In a forearm socket, a lithium pouch pack and a small circuit board have to be held on a metal ring, ahead of the stump. Datum: centre of the ring's rear face, x forward, y and z across; mm.

- Pack: 21 (x) x 31 (y) x 40 (z), 46 g. It may swell, and must come out without tools once the holder is off. A foam pad 3 thick, 2 when squeezed, goes with it.
- Ring: bore Ø36, M2 threads at (y 20, z -8) and (-20, 8).
- Board: its rear face 2.5 in front of the datum, M2 holes at y 0, z ±12.8.
- Room: radius 25.2 at the ring, 26.4 from 3 behind it, and 29 deep. A switch reaches in to radius 23.4 on the +y side, from 24 behind.
- Leads pass forward on both y sides of the pack.
- Dry, worn all day with ordinary knocks. 120 sets a year.

A pouch wants even support and room to swell, so I make a box with 1.5 mm walls that is open toward +y, where the pack slides in; the switch stays about 6 mm clear of that side. The foam lies between pack and front wall and presses the pack against the rear wall. There a lip 0.5 mm high keeps it from sliding out. Pushing the pack 0.5 mm into the foam frees it, with no latch or strap.

The box's rounded corners would reach 26.7 mm from the axis, so its outside is trimmed to the round of the socket. A 1.5 mm bar across the front carries the two ring screws. Two posts stand 2.5 mm forward with heat-set inserts for the board, and notches on both sides let the leads through.

With its trimmed corners, lip and side opening, it suits sintered PA12, which also insulates. It stays unpainted, since nobody sees it.

The part in build123d (millimetres):

```python
"""Battery cradle. A box on the socket ring, open on one side, into which the pack slides over a lip; two posts carry the circuit board inside the ring.

The centre of the ring's rear face, the brief's datum, lies at x = -17 here.
"""

from build123d import *

WRIST_R = 27
POST_D = 6.6
PLATE_RIM_T = 0.8
RING_D = 50
RING_END = -17
SUPPLY_POST = 2.5
SUPPLY_HOLES = ((0, -12.8), (0, 12.8))
SOCKET_PROFILE = ((-PLATE_RIM_T, WRIST_R), (-20, 28.8), (-45, 32.2), (-70, 34.4))
SOCKET_WALL = 2.4
LINER_BOTTOM = -54
BATTERY = (21, 31, 40)
PAD_SQUEEZED = 2
CRADLE_WALL = 1.5
CRADLE_LIP = 0.5
CRADLE_SCREWS = ((20, -8), (-20, 8))
BELOW = (Align.CENTER, Align.CENTER, Align.MAX)


def outline(points, radius=0):
    """A polygon with rounded corners."""
    with BuildSketch() as sketch:
        area = sum(a[0] * b[1] - a[1] * b[0] for a, b in zip(points, (*points[1:], points[0])))
        Polygon(*(points if area > 0 else points[::-1]), align=None)
        if radius:
            fillet(sketch.vertices(), radius)
    return sketch.sketch


def slot(a, b, width):
    """A slot whose round ends lie about a and b."""
    with BuildSketch() as sketch:
        SlotCenterPoint((Vector(a) + Vector(b)) / 2, b, width)
    return sketch.sketch


depth, wide, high = BATTERY[0] + PAD_SQUEEZED + CRADLE_WALL, *BATTERY[1:]
bay_x, bay_r = SOCKET_PROFILE[1][0], SOCKET_PROFILE[1][1] - SOCKET_WALL - 0.3
with BuildPart() as cradle:
    with BuildSketch(Plane.YZ.offset(RING_END)):
        RectangleRounded(wide + 2 * CRADLE_WALL + 0.4, high + 2 * CRADLE_WALL + 0.4, 2.5)
    extrude(amount=-depth - CRADLE_WALL)
    revolve(outline(((RING_END, 0), (RING_END, RING_D / 2 - 0.2), (bay_x, bay_r), (LINER_BOTTOM, bay_r), (LINER_BOTTOM, 0))), Axis.X, mode=Mode.INTERSECT)
    extrude(Plane.YZ.offset(RING_END) * slot(*CRADLE_SCREWS, 6), -CRADLE_WALL)
    with BuildSketch(Plane.YZ.offset(RING_END - CRADLE_WALL)), Locations((5, 0)):
        RectangleRounded(wide + 10, high + 0.4, 1.5)
    extrude(amount=CRADLE_WALL - depth, mode=Mode.SUBTRACT)
    with Locations((RING_END - depth, wide / 2 + 0.2, 0)):
        Box(CRADLE_LIP, CRADLE_WALL, high / 2, align=(Align.MIN, Align.MIN, Align.CENTER))
    with BuildSketch(Plane.YZ.offset(RING_END)):
        with Locations((wide / 2, 2), (-wide / 2, -2)):
            Rectangle(7, 11)  # leads
        with Locations(*CRADLE_SCREWS):
            Circle(2.4 / 2)
    extrude(amount=-depth / 2, mode=Mode.SUBTRACT)
    with Locations(Plane.YZ.offset(RING_END + SUPPLY_POST)), Locations(*SUPPLY_HOLES):
        Cylinder(POST_D / 2, SUPPLY_POST, align=BELOW)
        Hole(3 / 2, 3.2)  # inserts M2

result = cradle.part
```
